A robot's fork carries a wafer pod by its top flange, and a small latch must keep the pod from hopping off. A gear motor's shaft lies level, 34.2 mm above the seated flange, and turns by 90°; the motor gives 0.3 N m and cannot be driven backward. The shaft is 6 mm with a flat 2.5 from its centre, 5.8 long, and ends in an M3 thread with a 9 mm washer. Assume an upward push of 100 N, about the pod's own weight. Nothing that touches the pod may shed particles or hold a charge. One per robot, 200 a year.

If the finger stands upright over the flange, the pod's push runs straight through the shaft and has no lever to turn it. So it is a plain bar that swings down by a quarter turn.

Its tip is 34 from the shaft, which leaves 0.2 over the flange. The tip is rounded by 8, half the width of 16. Square corners would reach √(34² + 8²) = 34.9 and strike the flange on the way down.

I cut it by laser from 6 mm static-dissipative acetal, which is soft on the pod and drains charge. The hole copies the shaft's flat with 0.1 of play, and the washer clamps the finger, as it is 0.2 thicker than the flat is long. The finger bears on that flat, 3.3 wide and 5.8 long, so 100 N means about 5 MPa.

The model, in build123d:

```python
"""Hold-down finger. Drawn raised, with x toward its tip and z along the shaft from the motor's mounting face; the 6.35 plate that carries the motor and 1 of air come before the finger. A quarter turn stands it upright on the pod's flange, at dead centre, where the worm keeps it without power."""

from build123d import *

PLATE_6 = 6.35
CUT = Mode.SUBTRACT
WORM_SHAFT = 6
WORM_FLAT = 2.5
FINGER, FINGER_THICK, FINGER_Z = 34, 6, PLATE_6 + 1


def outline(*corners):
    """A sketch through corners (x, y), or (x, y, radius) where they are rounded."""
    with BuildSketch() as sketch:
        Polygon(*[c[:2] for c in corners], align=None)
        for x, y, *radius in corners:
            if radius and radius[0]:
                fillet(sketch.vertices().sort_by_distance((x, y, 0))[0], radius[0])
    return sketch.sketch


def rectangle(x0, x1, y0, y1, radius=0):
    return outline((x0, y0, radius), (x1, y0, radius), (x1, y1, radius), (x0, y1, radius))


def oblong(length, width):
    with BuildSketch() as sketch:
        SlotOverall(length, width)
    return sketch.sketch


HERE = [Location()]


def prism(sketch, low, high, places=HERE, mode=Mode.ADD):
    for place in places:
        extrude(place * Pos(0, 0, low) * sketch, high - low, dir=Plane(place).z_dir, mode=mode)


def flatted(play=0):
    """The section of a worm gear motor's shaft end."""
    with BuildSketch() as sketch:
        Circle((WORM_SHAFT + play) / 2)
        add(rectangle(WORM_FLAT + play / 2, WORM_SHAFT, -WORM_SHAFT, WORM_SHAFT), mode=CUT)
    return sketch.sketch


with BuildPart() as finger:
    prism(Pos(FINGER / 2 - 4, 0) * oblong(FINGER + 8, 16), FINGER_Z, FINGER_Z + FINGER_THICK)
    prism(flatted(0.1), FINGER_Z, FINGER_Z + FINGER_THICK, mode=CUT)

result = finger.part
```
